At the end of each quadcopter arm one body must join tube, motor, leg and speed controller; take x outward from the motor's axis and z up from the tube's. The 20 mm tube comes in along x and ends at 14; a motor plate lies on top at z 17 with M3 screws at (-33, ±8) and (17, ±17), and four 5.7 mm screw heads stand 1.7 mm below it on a 25 mm circle; an 8 mm leg enters at x 3.6, z -64, its foot leaning 10.5 degrees outward; the controller, 40 x 18 x 12, sits under the tube on a 1 mm heat pad, squeezed to 0.8, and a flat metal cover at z -24.5 that cools it, fed by leads that leave the tube at x -98; its leads to the motor cross the tube at x -13.5 and go up through a rubber seal in an 11 mm hole. Thrust is 22 N, a landing puts 78 N up and 60 N sideways on the foot, 334 mm below the tube, rain must stay off the controller, and 400 are needed a year.

Bores in three directions and closed bays would take several mouldings. Laser sintering in PA12 makes one piece, with no seam for water.

Loads meet in the head, so its walls are 1.4 mm with a 3.5 mm roof under the motor plate. The sleeve over the controller is mostly a cover, at 1.1 mm: of the motor's load it takes only what the plate's two inner screws bring, 22 x 17 / 50 = 7.5 N of thrust.

The sideways foot load twists the tube with 60 x 334 = 20 N m. The tube is glued over 36 mm, about 2,000 mm² after its holes, which gives 1 MPa in the epoxy. A 4 mm cross pin backs it up.

The leg goes 37 mm into an 8.1 mm socket. Its mouth is slit and closed by an M3 screw, so a broken leg comes out without heat or glue.

A bulkhead divides the controller's dry bay from the head, which breathes through a 6 mm hole and drains beside the leg. These openings and the hatch also let the powder out. Ribs hold the controller down on the cover, and the motor plate's screws go into brass inserts.

The boss round the phase leads is 21 mm wide, because it also parts the dry bay from the two inner recesses for the motor's screw heads. At 17.4 mm each recess would just cut into the bay, with a slit about 0.06 mm wide and 2 mm long, and rain that creeps under the motor plate could reach the controller. At 21 mm the bay stays 1.7 mm below the recesses.

The part in CadQuery (millimetres):

```python
"""Pod."""

import math
import cadquery as cq

ARM_Z = 334
M3_CLEAR = 3.4
M3_INSERT = 4
SMALL_PILOT = 1.7
TUBE_D = 20
TUBE_L = 303
TUBE_END = 14
POD_TOP, POD_BOTTOM, POD_STEP, POD_CORNER = 17, -24.5, -14, 2.5
POD_WALL, SLEEVE_WALL, POD_ROOF, GLUE_LINE = 1.4, 1.1, 3.5, 0.1  # the head carries the leg and most of the motor's load; the sleeve is mostly a cover, but holds the motor plate's inner screws
POD_SEAM = (0.8, 0.3)  # width and depth of the line between sleeve and head
SLEEVE_ROWS = [(-133, 11.6, -11.6, 11.6, 6.5, 6.5), (-113, 13.5, POD_BOTTOM, 14, 6.5, 2), (-97, 15, POD_BOTTOM, 16, 6.5, 2.5), (POD_STEP + 4, 15, POD_BOTTOM, POD_TOP - 0.2, 6.5, 2.5)]  # x, half width, bottom, top, bevels above and below
NECK_SEAT, HEAD_SEAT, BULKHEAD = -122, -22, -8  # where the neck's seat ends and the head's begins; the wall between dry bay and vented head
HATCH = (-105, -23, 19)  # opening under the speed controller: from, to, width
COVER_SCREWS = [(x, y) for x in (-108, -19) for y in (8, -8)]
ESC, ESC_X, ESC_PLAY, ESC_RIB = (40, 18, 12), -57, 0.3, 3
HEAT_PAD, HEAT_PAD_SQUEEZE = (36, 16, 1), 0.2
LEAD_HOLE = 11
LEAD_BORE = 9
LEAD_BOSS = 21  # width of the boss round the phase leads, which keeps the dry bay clear of the motor screws' inner recesses
HEAD_ROWS = [(-26, POD_STEP, 18, 15.5, 1, 6), (POD_TOP, POD_STEP, 21, 16, 1, 6)]  # z, inner end, outer end, half width, bevels inside and outside
SOCKET_Z = -64
SOCKET_ROWS = [(SOCKET_Z, -9, 12.5, 9, 4, 4), (-27, -13.5, 22, 13, 3, 5), (-9, -13, 27, 14.5, 3, 5), (-6, -13, 25, 14, 3, 5)]
AIR_HOLE_D, AIR_HOLE_Z = 6, 5  # the head breathes through it, and drains beside the leg
INNER_SCREWS, OUTER_SCREWS, BOSS_D, BOSS_H = [(-33, 8), (-33, -8)], [(17, 17), (17, -17)], 7, 6.5
RIB_T, LEG_RIB_Z, LEG_RIB_HOLE, SOCKET_DRAIN, SCREW_RECESS = 1.6, -29, (11, 9), (-7.5, 4), (6.5, 2)
PIN_D = 4
PIN_X = 7
PIN_BOSS = 8
LEG_D = 8
LEG_L = 308
LEG_LEAN = 10.5
LEG_X = 3.6
LEG_PLAY = 0.1
LEG_CLAMP_H, LEG_SLIT, LEG_SCREW_AT, SCREW_SEAT, SCREW_SINK_D, NUT_POCKET = 12, (1, 16), (9.3, -58), 3.5, 6, 5.7  # the socket's mouth is a slit clamp
FOOT_D = 10
FOOT_SEAT = -1
MOTOR_PCD = 25
BASE_WINDOW_AT = 13.5
EDGE = 0.5


def sin(degrees):
    return math.sin(math.radians(degrees))


def cos(degrees):
    return math.cos(math.radians(degrees))


def turned(x, y, degrees):
    return x * cos(degrees) - y * sin(degrees), x * sin(degrees) + y * cos(degrees)


def mirrored(half):
    """A closed outline from its right half."""
    return [*half, *[(-x, y) for x, y in reversed(half)]]


def rounded(corners, radius):
    face = cq.Face.makeFromWires(cq.Wire.makePolygon(corners, close=True))
    return face.fillet2D(radius, face.Vertices()).outerWire()


PHASE_X = -BASE_WINDOW_AT
LEG_MOUTH = cq.Plane((LEG_X, 0, SOCKET_Z), xDir=(cos(LEG_LEAN), 0, sin(LEG_LEAN)), normal=(-sin(LEG_LEAN), 0, cos(LEG_LEAN)))  # z runs up the leg
FOOT_AT = -(ARM_Z + SOCKET_Z - FOOT_D / 2) / cos(LEG_LEAN)  # centre of the foot's round end
LEG_TOP = FOOT_AT + FOOT_SEAT + LEG_L
LEG_SCREW = cq.Workplane("ZX", origin=(LEG_SCREW_AT[0], 0, LEG_SCREW_AT[1]))
MOTOR_SCREWS = [turned(MOTOR_PCD / 2, 0, angle) for angle in (45, 135, 225, 315)]
ESC_Z = POD_BOTTOM + HEAT_PAD[2] - HEAT_PAD_SQUEEZE


def sleeve_section(x, half, bottom, top, above, below, wall=0):
    side = [(half - below - 0.4 * wall, bottom + wall), (half - wall, bottom + below + 0.4 * wall), (half - wall, top - above - 0.4 * wall), (half - above - 0.4 * wall, top - wall)]
    return rounded(mirrored(side), POD_CORNER - wall).moved(cq.Location(cq.Plane.named("YZ", (x, 0, 0))))


def head_section(z, inner, outer, half, near, far, wall=0):
    side = [(outer - wall, half - far - 0.4 * wall), (outer - far - 0.4 * wall, half - wall), (inner + near + 0.4 * wall, half - wall), (inner + wall, half - near - 0.4 * wall)]
    return cq.Wire.makePolygon([(x, y, z) for x, y in [*side, *[(x, -y) for x, y in reversed(side)]]], close=True)


def between(row, neighbour, place):
    """The row at this place, on the line through two rows."""
    return tuple(a + (b - a) * (place - row[0]) / (neighbour[0] - row[0]) for a, b in zip(row, neighbour))


def ruled_loft(sections):
    return cq.Workplane(obj=cq.Solid.makeLoft(sections, True))


def pod_rooms():
    """The pod's two hollows: the dry bay in the sleeve, and the vented room in head and leg socket."""
    wide, seat_r = 2 * HEAD_ROWS[1][3], TUBE_D / 2 + GLUE_LINE + RIB_T
    rooms = (
        ruled_loft([head_section(*between(*HEAD_ROWS, z), POD_WALL) for z in (HEAD_ROWS[0][0] + POD_WALL, POD_TOP - POD_ROOF)])
        .union(ruled_loft([head_section(*row, POD_WALL) for row in (between(*SOCKET_ROWS[:2], SOCKET_Z + LEG_CLAMP_H), SOCKET_ROWS[1], between(*SOCKET_ROWS[1:3], SOCKET_ROWS[2][0] - EDGE))]))
        .cut(cq.Workplane(origin=(BULKHEAD - wide, 0, LEG_RIB_Z)).box(wide, wide, 2 * wide, centered=(False, True, False)))
        .union(ruled_loft([sleeve_section(*row, SLEEVE_WALL) for row in (between(*SLEEVE_ROWS[:2], NECK_SEAT), *SLEEVE_ROWS[1:])]))
    )
    # The tube's seat, with its end wall, the pin's boss and the boss round the phase leads
    rooms = (
        rooms
        .cut(cq.Workplane("YZ", origin=(HEAD_SEAT, 0, 0)).circle(seat_r).extrude(TUBE_END + RIB_T - HEAD_SEAT))
        .cut(cq.Workplane("XZ", origin=(PIN_X, 0, 0)).circle(PIN_BOSS / 2).extrude(wide / 2, both=True))
        .cut(cq.Workplane(origin=(HEAD_SEAT, 0, TUBE_D / 4)).box(BULKHEAD + RIB_T - HEAD_SEAT, LEAD_BOSS, POD_TOP, centered=(False, True, False)))
    )
    # The leg's sleeve, the rib round its top, and the web that stands it on the tube's seat
    rooms = (
        rooms
        .cut(cq.Workplane(LEG_MOUTH).circle(LEG_D / 2 + RIB_T).extrude(LEG_TOP + 2 * RIB_T))
        .cut(cq.Workplane(origin=(0, 0, LEG_RIB_Z)).rect(2 * wide, wide).moveTo(LEG_RIB_HOLE[0], 0).circle(LEG_RIB_HOLE[1] / 2).extrude(RIB_T))
        .cut(cq.Workplane(origin=(BULKHEAD, 0, LEG_RIB_Z)).box(LEG_X - BULKHEAD, 2 * RIB_T, POD_TOP - LEG_RIB_Z, centered=(False, True, False)))
    )
    # Two ribs that seat the speed controller, with a cheek and an end stop at each of its corners
    rooms = (
        rooms
        .cut(cq.Workplane(origin=(ESC_X, 0, ESC_Z + ESC[2])).rarray(ESC[0] - ESC_RIB, 1, 2, 1).rect(ESC_RIB + 2 * RIB_T, wide).extrude(TUBE_D / 2))
        .cut(cq.Workplane(origin=(ESC_X, 0, ESC_Z + ESC[2] / 2)).rarray(ESC[0] - ESC_RIB, ESC[1] + ESC_PLAY, 2, 2).rect(ESC_RIB + 2 * RIB_T, 2 * RIB_T).extrude(ESC[2] / 2))
    )
    # Bosses for the cover's screws, each joined to its side wall
    bosses = [(x, math.copysign(abs(y) + 2, y)) for x, y in COVER_SCREWS]
    return rooms.cut(cq.Workplane(origin=(0, 0, POD_BOTTOM)).pushPoints(bosses).rect(6, 9.6).extrude(BOSS_H + 1))


rooms, wide = pod_rooms(), 2 * HEAD_ROWS[1][3] + 2
seam = (
    cq.Workplane("YZ", origin=(POD_STEP, 0, 0))
    .rect(wide, 2 * wide)
    .newObject([sleeve_section(*between(*SLEEVE_ROWS[2:], POD_STEP), POD_SEAM[1])])
    .toPending()
    .extrude(-POD_SEAM[0])
)
pod = ruled_loft([sleeve_section(*row) for row in SLEEVE_ROWS]).cut(seam)
for rows in (HEAD_ROWS, SOCKET_ROWS):
    pod = pod.union(ruled_loft([head_section(*row) for row in rows]))
pod = pod.cut(rooms)

# Lugs and blind holes for the motor plate's inserts, and recesses for the motor's screws
for x, y in (INNER_SCREWS[0], OUTER_SCREWS[0]):
    pod = pod.union(cq.Workplane(origin=(x, 0, POD_TOP)).slot2D(2 * y + BOSS_D, BOSS_D, 90).extrude(-BOSS_H))
for spots, d, deep in ((INNER_SCREWS + OUTER_SCREWS, M3_INSERT, BOSS_H - POD_WALL), (MOTOR_SCREWS, *SCREW_RECESS)):
    pod = pod.cut(cq.Workplane(origin=(0, 0, POD_TOP)).pushPoints(spots).circle(d / 2).extrude(-deep))

# The tube's bore, its pin, the phase leads' way and the air hole
pod = (
    pod
    .cut(cq.Workplane("YZ", origin=(TUBE_END, 0, 0)).circle(TUBE_D / 2 + GLUE_LINE).extrude(-TUBE_L))
    .cut(cq.Workplane(obj=cq.Solid.makeCone(TUBE_D / 2 + EDGE, TUBE_D / 2, 2 * EDGE, cq.Vector(SLEEVE_ROWS[0][0], 0, 0), cq.Vector(1, 0, 0))))
    .cut(cq.Workplane("XZ", origin=(PIN_X, 0, 0)).circle((PIN_D + GLUE_LINE) / 2).extrude(wide / 2, both=True))
    .cut(cq.Workplane(origin=(PHASE_X, 0, 0)).circle(LEAD_HOLE / 2).extrude(POD_TOP))
    .cut(cq.Workplane(origin=(PHASE_X, 0, 0)).circle(LEAD_BORE / 2).extrude(-(TUBE_D / 2 + 2 * RIB_T)))
    .cut(cq.Workplane("YZ", origin=(TUBE_END + RIB_T, 0, AIR_HOLE_Z)).circle(AIR_HOLE_D / 2).extrude(TUBE_D))
)

# The hatch, the speed controller's nest and the cover's screws
pod = (
    pod
    .cut(cq.Workplane(origin=((HATCH[0] + HATCH[1]) / 2, 0, POD_BOTTOM)).box(HATCH[1] - HATCH[0], HATCH[2], 2 * POD_WALL + 1))
    .cut(cq.Workplane(origin=(ESC_X, 0, ESC_Z)).box(ESC[0] + ESC_PLAY, ESC[1] + ESC_PLAY, ESC[2], centered=(True, True, False)))
    .cut(cq.Workplane(origin=(0, 0, POD_BOTTOM)).pushPoints(COVER_SCREWS).circle(SMALL_PILOT / 2).extrude(BOSS_H - EDGE))
)

# The leg's socket with its lead-in, drain, slit and clamp screw
socket = cq.Workplane(LEG_MOUTH).workplane(offset=-2)
pod = (
    pod
    .cut(socket.circle((LEG_D + LEG_PLAY) / 2).extrude(LEG_TOP + 2))
    .cut(cq.Workplane(obj=cq.Solid.makeCone(LEG_D / 2 + 1, LEG_D / 2, 4, socket.plane.origin, socket.plane.zDir)))
    .cut(socket.moveTo(SOCKET_DRAIN[0], 0).circle(SOCKET_DRAIN[1] / 2).extrude(LEG_CLAMP_H + 5))
    .cut(cq.Workplane(origin=(LEG_X, 0, SOCKET_Z)).box(wide, *LEG_SLIT, centered=(False, True, False)))
    .cut(LEG_SCREW.circle(M3_CLEAR / 2).extrude(wide / 2, both=True))
    .cut(LEG_SCREW.workplane(offset=-SCREW_SEAT).circle(SCREW_SINK_D / 2).extrude(-wide))
    .cut(LEG_SCREW.workplane(offset=SCREW_SEAT).transformed(rotate=(0, 0, 30)).polygon(6, NUT_POCKET, circumscribed=True).extrude(wide))
)

result = pod
```
